We need 100,000 long side walls a year for a folding insulated box, 600 mm long with 25 mm walls. The datum is the hinge axis, in the wall's inner face, at mid-length. The tray has 62 mm notches at ±227, 16 mm deep below the axis, with 22.5 mm sockets running 21.5 mm inward from their flanks, and a 42 mm middle notch with 20.5 mm sockets, 13.5 deep, on both sides. Round seats of 22.5 mm radius lie at 21 to 49 and 166 to 284.5. Raised, the wall stands on the rim 18 mm up; folded, it meets its twin at 177.5, and its ends may drop 24 mm. End walls stand with inner faces at ±277.5 and 8.5 mm edges; their hooked lugs, 26 high with tops at 118 and 161, reach within 1 mm of this wall. Hinge blocks 157 mm long, with 14.5 mm end sockets, sit at ±157 in the top edge. The wall lifts 120 N through the tray's sockets and bears 350 N from the lid.

Lifting 120 N through four pins puts 30 N on each. A 22 mm pin loaded 11.5 mm from its root then sees 30 x 11.5 / 1,045 mm³ = 0.33 MPa, against about 0.6 MPa at which 45 g/L expanded polypropylene tears. The same 120 N on two pins would give 0.66 MPa, so the middle knuckle carries a pair too.

The top edge is at 177 mm, which leaves 0.5 mm to the fold line. The foot is flat where it lands on the rim, so the lid's load bypasses the pins, and coves let it swing over the round seats.

Each end turns through a rounded corner into a 24 mm flange. Its lip stops the end wall, and its 13 mm root holds two pockets with sloping shoulders for the lugs and grooves for their hooks.

The wall is steam-moulded flat, with the outer flutes along the draw. The hook grooves are undercut, and the warm flanges spring off them. Two cut-outs in the top edge carry 14 mm pins for the hinge blocks.

The model, in CadQuery:

```python
"""Long wall. Origin on the hinge axis, inner face on z = 0, top edge toward +y."""

from math import cos, hypot, radians, sin, tan
import cadquery as cq

LENGTH, WIDTH = 600, 405
THICK = 25  # long walls and hinge blocks
END_THICK = 22.5
CORNER = 28
ROUND, EDGE, TIP = 3, 2, 1.5  # radii of pockets, of outer edges and knuckles, and of lead-ins
DRAFT = 1
SLOPE = 20  # flanks of the flutes
PLAY, ROOM, GAP = 0.5, 1, 1.5  # a side: in a hinge, across the box and along it, where the mouldings' shrinkage scatters most
HALF = THICK / 2
GN_W = 325
BAY = GN_W / 2 + GAP  # half the floor's width between the seats
FLOOR = 27
SILL, RIM = 31, 73  # heights of the low ends and of the long rims
NOTCH_X, NOTCH_W, NOTCH_Z, NOTCH_R = 227, 62, 39, 10
SEAT_X = 166  # inner end of a hinge seat
WALL_Y, WALL_Z = WIDTH / 2 - THICK, 55
WALL_FOOT, WALL_TOP = RIM - WALL_Z, WALL_Y - PLAY  # edges of a long wall, from its axis
FLANGE, FLANGE_DRAFT = WALL_Z - SILL, 3  # the draft lets the flanges swing past each other
SEAT_R, TAB = hypot(WALL_Y - BAY, WALL_FOOT), WALL_Z - NOTCH_Z - PLAY  # crown of a seat and end of a knuckle, from the axis
PIVOT_D, PIVOT_L = 22, 20  # the pin of each knuckle in a notch; it points to the middle, where the loaded tray hangs
BAR_D = 23
ROOF = 8
MID_W, MID_X = 42, 49  # width of a middle knuckle's blind notch, and the ends of its seats, which the end walls' lugs pass on their way in
MID_D, MID_L, MID_HEEL = 20, 12, 50  # diameter and length of its pins, and its gusset's reach from the axis
END_X, BOSS = LENGTH / 2 - END_THICK, 5
STUB_X = END_X - BOSS
STEP = 8.5  # thickness of an end wall's stepped edge
LIP_X, ROOT_X, ROOT = END_X + STEP, STUB_X - EDGE, WALL_Y - BAY - PLAY  # inner faces of a flange, and depth of its thick root
LUG_TOPS = (146, 189)
LUG_L = 26
LOCK, LEAD, PRELOAD = 7, 25, 0.1  # slopes of a lug's top and of its lead-in, and its squeeze when home
LUG_ROOM = 1  # under a lug when home: less than its top rises, so the pocket's mouth pinches it on the way in and out
HOOK_W, HOOK_H, HOOK_FLANK = 10, 5, 15
FLUTE_W, FLUTE_DEPTH, FLUTE_PITCH, FLUTE_MARGIN = 15, 2.5, 22, 18
WALL_FLUTES = 24
BLOCK_X, BLOCK_L = 157, 157
PIN_D = 14
PIN_L = 10
VENT_D = 8
VENT_DEPTH = 0.4
VENT_ROWS = range(20, 200, 21)
FLANGE_VENTS, VENT_ANGLES = 7, (50, 80)
SIDES = (-1, 1)


def lean(height, angle=DRAFT):
    return height * tan(radians(angle))


def rod(diameter, length, edge):
    """A pin or knuckle along x, with rounded ends."""
    return cq.Workplane("YZ").cylinder(length, diameter / 2).edges("%CIRCLE").fillet(edge)


def bar(points, length):
    """A prism along x, centred on x = 0, from its section in y and z."""
    return cq.Workplane("YZ", origin=(-length / 2, 0, 0)).polyline(points).close().extrude(length)


def hinge_bay():
    """The cut-out for a hinge block, about the block's axis, with two pins left standing in it."""
    width = BLOCK_L + 2 * PLAY
    grow = 2 * lean(THICK)
    bay = (
        cq.Workplane("XY", origin=(0, 0, -THICK))
        .rect(width + grow, THICK + PLAY + grow)
        .extrude(THICK, taper=DRAFT)
        .mirror("XY", union=True)
    )
    for s in SIDES:
        bay = bay.cut(rod(PIN_D, 2 * PIN_L, TIP).translate((s * width / 2, 0, 0)))
    return bay


def knuckle(side):
    """A long wall's knuckle: a tab that fills the tray's notch when the wall stands, a bar with a gusset, and a pin."""
    width, top = NOTCH_W - 2 * GAP, SEAT_R + EDGE
    tab = cq.Sketch().rect(width, TAB + top).vertices("<Y").fillet(NOTCH_R)
    gusset = [(0, 0), (0, ROOM - BAR_D / 2), (ROOF, ROOM - BAR_D / 2), (top, 0)]
    return (
        cq.Workplane("XY", origin=(0, (top - TAB) / 2, 0))
        .placeSketch(tab)
        .extrude(THICK, taper=DRAFT)
        .union(rod(BAR_D, width, EDGE).translate((0, BAR_D / 2 - TAB + PLAY, 0)))
        .union(bar(gusset, width))
        .union(rod(PIVOT_D, 2 * PIVOT_L, TIP).translate((-side * NOTCH_W / 2, 0, 0)))
    )


def mid_knuckle():
    """A long wall's third knuckle, which carries the middle of the rim from inside: a gusseted neck on a bar whose ends are its pins."""
    neck = MID_D / 2 - PLAY
    gusset = [(0, neck), (0, -neck), (SEAT_R, -neck), (MID_HEEL, 0), (MID_HEEL, neck)]
    return rod(MID_D, MID_W + 2 * MID_L, TIP).union(bar(gusset, MID_W - 2 * GAP))


def seat_room():
    """The coves in a long wall's foot that swing over the crowns of the seats."""
    r, length = SEAT_R + PLAY, LIP_X - SEAT_X + GAP
    seat = cq.Workplane("YZ", origin=(SEAT_X - GAP, 0, 0))
    below = seat.center(0, -THICK / 2).rect(2 * r, THICK).extrude(length)
    middle = (
        cq.Workplane("YZ", origin=(MID_W / 2 - GAP, 0, 0))
        .circle(r)
        .extrude(MID_X - MID_W / 2 + 2 * GAP)
    )
    outer = cq.Workplane("YZ", origin=(SEAT_X - GAP, 0, 0)).circle(r).extrude(length)
    return outer.union(below).union(middle).mirror("YZ", union=True)


def lug_pocket():
    """The pocket for a lug in a long wall's right flange: a sloping shoulder with a lead-in, and a groove for the hook."""
    low, neck, deep, wide = -LUG_L - LUG_ROOM, -lean(LIP_X - STUB_X, LOCK), HOOK_H + PLAY, ROOM + HOOK_W + PLAY
    shoulder = (
        cq.Workplane("XY", origin=(0, 0, -ROOT))
        .polyline([(STUB_X - BOSS, low), (LIP_X, low), (LIP_X, 0), (STUB_X, neck), (STUB_X - BOSS, neck + lean(BOSS, LEAD))])
        .close()
        .extrude(ROOT, taper=DRAFT)
    )
    groove = (
        cq.Workplane("XZ")
        .polyline([(LIP_X - ROOM, 0), (LIP_X, -wide), (LIP_X + deep, lean(deep, HOOK_FLANK) - wide), (LIP_X + deep, 0)])
        .close()
        .extrude(-low)
    )
    return shoulder.union(groove)


# Plan section: rounded corners and flanges. The lip of each flange stops an end wall
wall = (
    cq.Workplane("XZ")
    .moveTo(0, THICK)
    .lineTo(LENGTH / 2 - CORNER, THICK)
    .tangentArcPoint((LENGTH / 2 - lean(FLANGE), 0), relative=False)
    .lineTo(LENGTH / 2, -FLANGE)
    .lineTo(LIP_X + lean(FLANGE - ROOT), -FLANGE)
    .lineTo(LIP_X, -ROOT)
    .lineTo(ROOT_X + lean(ROOT), -ROOT)
    .lineTo(ROOT_X, 0)
    .lineTo(0, 0)
    .close()
    .extrude(-WIDTH)
    .mirror("YZ", union=True)
)

# Upright section: drafted edges, the top one rounded about the blocks' axis
section = [
    (WALL_FOOT, 0),
    (WALL_FOOT + lean(THICK), -THICK),
    (WALL_TOP - lean(THICK, FLANGE_DRAFT), -THICK),
    (WALL_TOP, 0),
    (WALL_TOP - lean(THICK), THICK),
    (WALL_FOOT + lean(THICK), THICK),
]
wall = wall.intersect(
    bar(section, 2 * LENGTH)
    .edges(cq.selectors.NearestToPointSelector((0, WALL_TOP, THICK)))
    .fillet(HALF)
)

for s in SIDES:
    wall = wall.cut(hinge_bay().translate((s * BLOCK_X, WALL_TOP - HALF, HALF)))
wall = wall.cut(seat_room())
for s in SIDES:
    wall = wall.union(knuckle(s).translate((s * NOTCH_X, 0, 0)))
wall = wall.union(mid_knuckle())

# Flutes
length = WALL_TOP - THICK - WALL_FOOT - 2 * FLUTE_MARGIN
flute = cq.Sketch().rect(FLUTE_W, length).vertices().fillet(ROUND)
flutes = (
    cq.Workplane(cq.Plane((0, WALL_FOOT + FLUTE_MARGIN + length / 2, THICK), (1, 0, 0), (0, 0, -1)))
    .rarray(FLUTE_PITCH, 1, WALL_FLUTES, 1)
    .placeSketch(flute)
    .extrude(FLUTE_DEPTH, taper=SLOPE)
)
wall = wall.cut(flutes)

# Pockets for the lugs
for top in LUG_TOPS:
    pocket = lug_pocket().translate((0, FLOOR + top - WALL_Z - PRELOAD, 0))
    wall = wall.cut(pocket).cut(pocket.mirror("YZ"))

# Vent marks on the rounded corners
corner_r = ((CORNER - lean(FLANGE)) ** 2 + THICK**2) / (2 * THICK)
for s in SIDES:
    centre = (s * (LENGTH / 2 - CORNER), (WALL_FOOT + WALL_TOP) / 2, THICK - corner_r)
    for angle in VENT_ANGLES:
        outward = (s * sin(radians(angle)), 0, cos(radians(angle)))
        vents = (
            cq.Workplane(cq.Plane(centre, (0, 1, 0), outward))
            .workplane(offset=corner_r - VENT_DEPTH)
            .rarray(VENT_ROWS.step, 1, FLANGE_VENTS, 1)
            .circle(VENT_D / 2)
            .extrude(2 * VENT_DEPTH)
        )
        wall = wall.cut(vents)

result = wall
```
